An oil cylinder stands 7 mm clear of the top of a steel bell, on four M10 bolts spaced round an 85 mm circle. This piece fills the gap at each bolt. The bell's skin there is 4 mm mild steel with a yield of 235 MPa, and it has a 60 mm opening in its centre, so anything wider than 25 mm would overhang the opening. Each bolt is tightened to 25 kN, and the working cylinder tries to lift off with 17.6 kN in all. The machine works outdoors; 160 pieces are needed a year.

The bolt's 25 kN has to pass into soft sheet without denting it, so the end face decides the diameter. At 20 mm outside, with an 11 mm hole and 0.4 mm edge chamfers, the face is about 194 mm² and the pressure 129 MPa. A 16 mm spacer would press with about 290 MPa, above the sheet's yield.

At 20 mm it still ends 2.5 mm short of the bell's central opening. Each bolt's share of the lifting force is 4.4 kN, well below its preload, so the joint stays closed.

The piece is turned and drilled from S355 bar and faced to 7 mm; equal lengths keep the cylinder square to the bell. The finish is zinc plating, about 8 µm thick, as blackening hardly keeps rust off outdoors. The 11 mm hole has ample room for it round an M10 bolt, and it adds only about 0.016 mm to the length, much the same on every piece.

The model, in OpenSCAD:

```openscad
// Head spacer. Zinc-plated all over, about 0.008 mm thick; the sizes are those before plating.

$fn = 96;

clear_m10 = 11;  // clearance hole
spacer_od = 20;
head_gap = 7;

bore = clear_m10;
outside = spacer_od;
length = head_gap;
edge = 0.4;

r = outside / 2;

// A body of revolution about z, from its half section as [radius, z] points.
module turned(profile) {
    rotate_extrude()
        polygon(profile);
}

turned([
    [bore / 2, 0],
    [r - edge, 0],
    [r, edge],
    [r, length - edge],
    [r - edge, length],
    [bore / 2, length]
]);
```
